This tray holds a drone's battery, which the customer slides in from the tail and pulls out without tools. 300 a year.

Datum: bay floor z 0, front of the bay y 0, rearward positive, centre plane x 0, mm.

- Cells: 43 x 135 x 26, 295 g.
- Bay: x ±25.2, floor to y 111. Eight hooks, 10 long, at y 10, 48, 75 and 101; tips at x ±23.7, undersides at z 2.5.
- The floor has a window, x ±21, from y 7 to 47.
- The floor's rear edge carries the stub of its moulding gate, 14 wide about the centre plane. It needs 1 mm of room behind y 111.
- Tail wall: y 109.5 to 111. Two notches for catches, x 23.2 to 27.3 on either side, open upward from z -18; the outer edges lean out by 3°.
- The protection board, 41 wide, lies at z -6.5 on two tapping screws at x ±17.6, y 120. Its socket, 29 wide, meets a plug in the wall at z -11.
- A cover is glued on at z 25.8; its skirts are 47.2 apart inside.
- Behind the wall there is free room.
- In hard flight the 352 g pack presses on the floor with 24 N. It must also stay in when the drone is turned over.

Tray, tail end and two sprung catches in one piece have undercuts on every side, so I print it in PA12 powder, with 1.2 mm walls. Nylon also bears the bending of the catches.

The tray is 46.8 mm wide and leaves the cells 0.7 a side. Rails 2 mm thick run under the hooks, overlapping them by 1.2 with 0.3 of play above; the hooks hold the pack's 3.5 N when the drone is upside down. Two runners slide on the floor beside the window and take the 24 N. The nose, rails and runners are chamfered, so that the pack finds its way in.

Behind the wall the case drops into a deep heel with room for the protection board. Its screw posts have webs, which take the push and pull of the plug.

Each catch is an arm 2.4 mm thick and 28 long. Its barb moves about 1.3 mm to let go. Most of the bend falls in the 5.9 mm between finger pad and root, a mean strain of 1%. A finger on the middle of the pad, 10 mm from the root, bends the root hardest, to about 1.5%, which PA12 still bears. Ribbed pads, 2 mm proud, give the fingers a hold. A low lap along the top edge centres the cover for gluing.

The model, in build123d:

```python
"""Battery case. Here the bay's floor lies at z 46 and the front of the bay at y -40."""

import functools
import math
from build123d import *

SIDES = (1, -1)
SUB = Mode.SUBTRACT
WALL = 1.5
SHUT_OFF = math.tan(math.radians(3))  # lean of the edges of the tail wall's notches
SHELL_GATE_W, GATE_RELIEF = 14, 0.7  # width of the gate on the bay floor's rear edge; extra room for its stub
PLAY = 0.3  # at each side of a printed piece that slides or drops in
TAIL = 71
SEAM = 44.5
WAIST = 31
DECK = 84.5
FLANK_TOP = 71.5
BAY_FRONT = -40
BAY_FLOOR = SEAM + WALL
PACK_LEAD = 1.5  # the chamfer on the pack's nose and on the hooks that it passes
BAY_WINDOW = (21, -33, 7)  # half width, front and back of the window in the bay's floor
CASE_HALF, CASE_WALL, CASE_UNDER, RAIL_HALF, RAIL_H = 23.4, 1.2, BAY_FLOOR + 0.2, 24.9, 2
LID_UNDER = FLANK_TOP + PLAY
PACK_END = 101
HEEL_ROWS = [(TAIL + PLAY, WAIST, 23), (98, WAIST, 24), (PACK_END, 29.5, 27)]  # y, half width, underside
LATCH_Z = 28.5
LATCH_H = 8
LATCH_T = 2.4
LATCH_ROOT = 97
LATCH_CATCH = 68.7
LATCH_BARB = 0.9
LATCH_NOTCH = (23.2, 27.3)
LATCH_RIBS, LATCH_PAD = (84.5, 87, 89.5), 2  # the finger pads stand proud, behind the drone's front legs, which fold back beside the pack
PLUG_Z = 35
PLUG_W = 29
PLUG_H = 9
GUARD_SCREWS = (17.6, 80)
GUARD_Z = PLUG_Z + PLUG_H / 2
TAP_PILOT = 1.3


def block(x, y, z, mode=Mode.ADD):
    """A box between two values on each axis."""
    (x0, x1), (y0, y1), (z0, z1) = sorted(x), sorted(y), sorted(z)
    add(Solid.make_box(x1 - x0, y1 - y0, z1 - z0, Plane((x0, y0, z0))), mode=mode)


def peg(d, start, end, mode=Mode.ADD, axis="z"):
    """A cylinder along an axis; with SUB, a hole."""
    way = Vector(*(axis == a for a in "xyz"))
    add(Solid.make_cylinder(d / 2, abs(end - start), Plane(way * min(start, end), z_dir=way)), mode=mode)


def polygon(points, radius=0):
    """A flat face through points in space, its corners rounded."""
    face = Face(Wire.make_polygon(points))
    return face.fillet_2d(radius, face.vertices()) if radius else face


def turned(profile, mode=Mode.ADD):
    """A profile of (radius, z) turned about z."""
    add(Solid.revolve(polygon([(r, 0, z) for r, z in profile]), 360, Axis.Z), mode=mode)


def prism(points, z, mode=Mode.ADD, radius=0):
    """An outline in plan between two heights."""
    add(Solid.extrude(polygon([(x, y, z[0]) for x, y in points], radius), (0, 0, z[1] - z[0])), mode=mode)


def inset(points, by):
    """An anticlockwise outline with each side moved inward."""
    moved = []
    for a, b, c in zip(points[-1:] + points[:-1], points, points[1:] + points[:1]):
        u, v = (Vector(b) - Vector(a)).normalized(), (Vector(c) - Vector(b)).normalized()
        moved.append((Vector(b) + Vector(-u.Y - v.Y, u.X + v.X) * (by / (1 + u.dot(v)))))
    return [(p.X, p.Y) for p in moved]


def both(half):
    """A whole outline from its right half."""
    return half + [(-x, y) for x, y in reversed(half) if x]


def handed(points, side):
    return [(side * x, y) for x, y in points]


def paired(points):
    return [(side * x, *rest) for x, *rest in points for side in SIDES]


def faceted(outlines, radius):
    """A solid through outlines in space. Facets are flat where their corners allow, and ruled elsewhere."""
    loft = Solid.make_loft([polygon(points, radius).outer_wire() for points in outlines], ruled=True)
    faces = [Face(face.outer_wire()) if face.geom_type != GeomType.PLANE and face.is_planar else face for face in loft.faces()]
    return Solid(Shell(faces)).fix()


def tiered(tiers, radius=0):
    """Through outlines in plan, each at its height."""
    return faceted([[(x, y, z) for x, y in points] for z, points in tiers], radius)


def ringed(rows, radius=0):
    """Through outlines of (x, z), each at its y."""
    return faceted([[(x, y, z) for x, z in points] for y, points in rows], radius)


@functools.cache
def heel_skin(wall=0):
    """The battery's rear end, which closes the tail."""
    return ringed([(y + wall * ((k == 0) - (k == len(HEEL_ROWS) - 1)), inset(both([(half - 3, under), (half, under + 3), (half, LID_UNDER + 2 * wall)]), wall))
                   for k, (y, half, under) in enumerate(HEEL_ROWS)])


def seat(d, start, end, lead=0.3, mode=SUB):
    """A hole along z, with a lead-in at its start."""
    way = math.copysign(lead, end - start)
    turned([(0, start), (d / 2 + lead, start), (d / 2, start + way), (d / 2, end), (0, end)], mode)


def latch_plan(side, z):
    """A latch at this height; its barb follows the slanted edge of the tail wall's notch."""
    edge = LATCH_NOTCH[1] + (z - LATCH_Z) * SHUT_OFF
    inner, outer, barb = LATCH_NOTCH[1] - 2.25, edge - 0.15, edge + LATCH_BARB
    return handed([(WAIST, LATCH_ROOT + 1), (WAIST - LATCH_T, LATCH_ROOT + 1), (WAIST - LATCH_T, 80), (inner, 74), (inner, LATCH_CATCH - 4), (outer - 0.4, LATCH_CATCH - 4),
                   (barb, LATCH_CATCH - 1), (barb, LATCH_CATCH), (outer, LATCH_CATCH), (outer, TAIL + 0.6), (WAIST, TAIL + 0.6)], side)


front, inner = BAY_FRONT + PLAY, CASE_HALF - CASE_WALL
gate, relief = SHELL_GATE_W / 2 + 1, TAIL + PLAY + GATE_RELIEF
rails = [(front + PACK_LEAD, CASE_HALF - 0.2, RAIL_H / 2), (front + 7, RAIL_HALF, RAIL_H), (TAIL + 1, RAIL_HALF, RAIL_H)]  # y, half width, height
with BuildPart() as room:
    add(heel_skin(CASE_WALL))
    with Locations(*paired([GUARD_SCREWS])):
        peg(4.4, 0, GUARD_Z, SUB)
        block((-0.6, 0.6), (TAIL - GUARD_SCREWS[1], 6), (0, GUARD_Z - 0.3), SUB)  # webs that take the plug's push and pull
    block((-gate - CASE_WALL, gate + CASE_WALL), (TAIL, relief + CASE_WALL), (SEAM - CASE_WALL, CASE_UNDER + CASE_WALL), SUB)
with BuildPart() as case:
    add(heel_skin())
    prism(both([(CASE_HALF - PACK_LEAD, front), (CASE_HALF, front + PACK_LEAD), (CASE_HALF, TAIL + 1)]), (CASE_UNDER, LID_UNDER))
    block((-CASE_HALF, CASE_HALF), (front + CASE_WALL + PACK_LEAD + 0.2, TAIL - 1), (LID_UNDER, LID_UNDER + 3.2))  # lap for the cover
    add(ringed([(y, both([(half - PLAY, CASE_UNDER), (half, CASE_UNDER + PLAY), (half, CASE_UNDER + height)])) for y, half, height in rails]))
    add(Solid.extrude(polygon([(-CASE_HALF, front, CASE_UNDER), (-CASE_HALF, front + PACK_LEAD, CASE_UNDER), (-CASE_HALF, front, CASE_UNDER + 0.8)]), (2 * CASE_HALF, 0, 0)), mode=SUB)
    block((-15, 15), (BAY_FRONT, front), (CASE_UNDER + 1, CASE_UNDER + 3.5))  # stop pad
    for side in SIDES:  # runners, ramped at the front
        ramp = [(front + 2, CASE_UNDER), (front + 2 + PACK_LEAD, BAY_FLOOR + 0.05), (TAIL, BAY_FLOOR + 0.05), (TAIL, CASE_UNDER)]
        add(Solid.extrude(polygon([(side * (BAY_WINDOW[0] + PLAY), y, z) for y, z in ramp]), (side * (CASE_HALF - BAY_WINDOW[0] - 2 * PLAY), 0, 0)))
    add(room.part, mode=SUB)
    prism(both([(inner - 0.7, front + CASE_WALL), (inner, front + CASE_WALL + 0.7), (inner, TAIL + 3)]), (CASE_UNDER + CASE_WALL, DECK), SUB)
    block((-PLUG_W / 2 - 0.2, PLUG_W / 2 + 0.2), (TAIL, TAIL + 3), (PLUG_Z - PLUG_H / 2 - 0.2, GUARD_Z + 0.2), SUB)
    block((-gate, gate), (TAIL, relief), (SEAM, CASE_UNDER), SUB)  # clears the gate on the bay floor's rear edge
    with Locations(*paired([GUARD_SCREWS])):
        seat(TAP_PILOT, GUARD_Z, GUARD_Z - 5, 0.2)
    for side in SIDES:
        block((side * LATCH_NOTCH[0], side * (WAIST + 1)), (TAIL, LATCH_ROOT), (LATCH_Z - 0.8, LATCH_Z + LATCH_H + 0.8), SUB)
        add(tiered([(z, latch_plan(side, z)[::side]) for z in (LATCH_Z, LATCH_Z + LATCH_H)]))
        block((side * (WAIST - LATCH_T - 1.3), side * (WAIST - 1.1)), (LATCH_ROOT, LATCH_ROOT + 2.9), (LATCH_Z - 1, LATCH_Z + 2 * LATCH_H))  # rib at its root
        first, last, pad = LATCH_RIBS[0] - 1, LATCH_RIBS[-1] + 1, WAIST + LATCH_PAD - 0.5
        prism(handed([(WAIST - 1, first - 1), (pad, first), (pad, last), (WAIST - 1, last + 1)], side), (LATCH_Z, LATCH_Z + LATCH_H))
        with Locations(*[(side * (pad - 0.2), y) for y in LATCH_RIBS]):
            peg(1.4, LATCH_Z + 0.5, LATCH_Z + LATCH_H - 0.5)  # finger ribs

result = case.part
```
